This is the outer part of a prosthetic middle finger, from its second joint to the tip. It presses on objects with up to 7 N, and its cord ends in it.

Datum: the joint's axis, X out along this part, Z to the finger's back, hand open.

- The inner bone has a tongue 8 mm wide, round to 5.8 mm about the axis, between hollow shoulders of 8.9 mm radius. A flat on top of the tongue, 5 mm in front of the axis, is the open stop, 8° back. Closing travel is 82°. It ends on the bone's pad-side face, which runs down from the axis and leans 27° back from straight down.
- A rubber bar, 6.5 × 2 × 18 mm, lies along the axis. The tongue holds its middle tilted 30° up from X. It must be wound up by 30° toward opening.
- The cord is 0.8 mm line with 38 N, 5.4 mm under the axis. Its knot is 2 mm across.

Keep within 52 mm from axis to tip and 21 mm of width. Wet objects; 60 a year, sized to each wearer.

The tongue needs a fork, so this part starts with two round cheeks, 8.6 mm apart and 8.6 mm in radius. They turn in the shoulders with 0.3 mm of room. Their slots lie along X, which winds the bar up by the 30° asked for. At 6.2 × 1.9 mm they squeeze its ends.

A third joint would need another bar and more cord travel. Instead the last bend is fixed at 25°, 24 mm from the axis, and the tip ends about 46 mm out.

The cord's channel is 2.2 mm wide and narrows to 1.3 mm for its last 3 mm. The 2 mm knot lies against that seat, with 38 N on 1.8 mm², or 21 MPa. A cross groove on the pad side opens the pocket, so a new cord can be knotted from outside.

It is printed in PETG, standing on its cheeks, with the channel upright. A rubber coat grips wet things. The back has a nail 0.5 mm deep.

CAD program (CadQuery, mm):

```python
"""Middle end."""

import math
import cadquery as cq

GAP = 0.3  # running clearance between printed faces
LEAD_IN = 0.5
FAR = 90  # reach of cutting sketches
CORD_WAY_D = 2.2
PITCH, BASE, CURL, MIDDLE, BEND, TIP, SIZE = 4, 40, 28, 24, 25, 24, 0.96
FINGER_SECTIONS = ((10.6, 11, 12), (11, 11.4, 12.3), (10.3, 9.2, 12), (9.9, 9.2, 10.3), (9.1, 8, 9.6), (8.8, 8.4, 8.8), (8.2, 6.2, 9.2))
DIGIT_ROOT, DIGIT_ROUNDING, DIGIT_FULLNESS, TIP_L = 14, 6, 2.25, 10.5
NAIL_L, NAIL_W, NAIL_DEPTH = 14, 10.5, 0.5
KNOT_D, KNOT_DEPTH = 4.4, 8.5
KNOT_SEAT_D, KNOT_SEAT_L = 1.3, 3  # a glued figure-of-eight knot is 2 across
CORD_DEPTH = 5.4
CLOSE, BACK, CHEEK, TONGUE, STOP = 82, 8, 9, 8, 5
TONGUE_R = 5.8
HINGE_W, HINGE_T = 6.5, 2
HINGE_GRIP, HINGE_FREE = 2, 5.6
HINGE_SQUEEZE = (0.3, 0.1)
FUNNEL_W, FUNNEL_T, FUNNEL_L = 7.2, 5.2, 2.2


def polar(radius, angle):
    return (radius * math.cos(math.radians(angle)), radius * math.sin(math.radians(angle)))


def sector(start, end, half_width):
    points = [(0, 0)] + [polar(FAR, start + (end - start) * k / 8) for k in range(9)]
    return cq.Workplane("XZ").polyline(points).close().extrude(half_width, both=True)


def disc(radius, half_width):
    return cq.Workplane("XZ").circle(radius).extrude(half_width, both=True)


def loop_through(points):
    vectors = [cq.Vector(*p) for p in points]
    edge = cq.Edge.makeSpline(vectors, periodic=True, parameters=list(range(len(points) + 1)))
    return cq.Wire.assembleEdges([edge])


def digit_skin():
    """A whole digit in the frame of its base segment, lofted along its bent bones."""
    table = FINGER_SECTIONS
    last_bend = BASE + MIDDLE
    end = last_bend + TIP
    stations = (-DIGIT_ROOT, 0, BASE / 2, BASE, last_bend - MIDDLE / 2, last_bend, end - TIP_L, end + 1)
    bones = ((-FAR, 0, PITCH), (0, BASE, 0), (BASE, last_bend, -CURL), (last_bend, 2 * FAR, -CURL - BEND))

    def bone(s):
        return sum((min(max(s, a), b) - max(a, 0)) * complex(*polar(1, angle)) for a, b, angle in bones)

    def section(s, scale):
        k = sum(station <= s for station in stations) - 1
        ease = (1 - math.cos(math.pi * (s - stations[k]) / (stations[k + 1] - stations[k]))) / 2
        half, back, pad = (SIZE * (a + ease * (b - a)) for a, b in zip(table[k], table[min(k + 1, len(table) - 1)]))
        way = bone(s + DIGIT_ROUNDING) - bone(s - DIGIT_ROUNDING)
        middle = sum(bone(s + DIGIT_ROUNDING * i / 5) for i in range(-4, 5, 2)) / 5
        points = []
        for angle in range(-90, 270, 30):
            u, v = polar(1, angle)
            full = scale / (abs(u) ** DIGIT_FULLNESS + abs(v) ** DIGIT_FULLNESS) ** (1 / DIGIT_FULLNESS)
            point = middle + 1j * way / abs(way) * ((back - pad) / 2 + full * v * (back + pad) / 2)
            points.append((point.real, full * u * half, point.imag))
        return loop_through(points)

    count = round((end - TIP_L + DIGIT_ROOT) / 3.5)
    shank = [section(-DIGIT_ROOT + (end - TIP_L + DIGIT_ROOT) * k / count, 1) for k in range(count)]
    dome = [section(end - TIP_L + rise, scale / TIP_L) for scale, rise in (polar(TIP_L, angle) for angle in (0, 20, 38, 55, 70, 83))]
    return cq.Workplane(obj=cq.Solid.makeLoft(shank + dome))


half = TONGUE / 2 + GAP
face = 360 + CURL / 2 - 90 + CLOSE / 2
knot_x, knot_z = MIDDLE - 2.5, -CORD_DEPTH
groove_z = -KNOT_DEPTH * SIZE

# X along the end segment
skin = digit_skin().translate((-BASE, 0, 0)).rotate((0, 0, 0), (0, 1, 0), -CURL)

sink_x, sink_z = polar(NAIL_DEPTH, 90 - BEND)
nail = (
    cq.Workplane("XY", origin=(TIP, 0, 1))
    .rect(2 * NAIL_L * SIZE, NAIL_W * SIZE)
    .extrude(NAIL_L)
    .edges("|Z")
    .fillet(0.4 * NAIL_W * SIZE)
    .rotate((0, 0, 0), (0, 1, 0), BEND)
    .translate((MIDDLE, 0, 0))
    .cut(skin.translate((-sink_x, 0, -sink_z)))
)

cheeks = sector(90, face, FAR).cut(disc(CHEEK * SIZE, FAR))
lip = (
    cq.Workplane("XZ")
    .polyline([(-4, 0), (STOP, 0), (STOP, FAR), (-4, FAR)])
    .close()
    .extrude(half, both=True)
    .rotate((0, 0, 0), (0, 1, 0), BACK)
)
tongue_room = sector(85, face, half).union(disc(TONGUE_R + GAP, half)).union(lip)

# The slot that grips a hinge
hinge_slot = (
    cq.Workplane("XZ")
    .rect(HINGE_W - HINGE_SQUEEZE[0], HINGE_T - HINGE_SQUEEZE[1])
    .extrude(FAR, both=True)
)

# On both sides of a joint: they guide a hinge's nose into a slot that stands askew, and leave its waist room to twist
throat, mouth = HINGE_GRIP / 2 + HINGE_FREE, 1
flank = [(throat, (HINGE_T - HINGE_SQUEEZE[1]) / 2), (throat - FUNNEL_L, FUNNEL_T / 2), (mouth, FUNNEL_T / 2)]
funnel = (
    cq.Workplane("YZ")
    .polyline(flank + [(y, -z) for y, z in flank[::-1]])
    .close()
    .extrude(FUNNEL_W / 2, both=True)
)

groove = cq.Workplane("XZ").center(knot_x, groove_z).circle(KNOT_D / 2).extrude(FAR, both=True)
# The knot lies in a pocket, against a narrow seat at the end of the channel
pocket = (
    cq.Workplane("XY", origin=(knot_x, 0, groove_z))
    .circle((KNOT_D - LEAD_IN) / 2)
    .extrude(knot_z + KNOT_D / 2 - groove_z)
)
channel = (
    cq.Workplane("YZ", origin=(0, 0, knot_z))
    .circle(CORD_WAY_D / 2)
    .extrude(knot_x - KNOT_D / 2 - KNOT_SEAT_L)
)
seat = cq.Workplane("YZ", origin=(0, 0, knot_z)).circle(KNOT_SEAT_D / 2).extrude(knot_x)

result = (
    skin.cut(cheeks)
    .cut(tongue_room)
    .cut(hinge_slot)
    .cut(funnel)
    .cut(funnel.rotate((0, 0, 0), (0, 0, 1), 180))
    .cut(groove)
    .cut(pocket)
    .cut(channel)
    .cut(seat)
    .cut(nail)
)
```
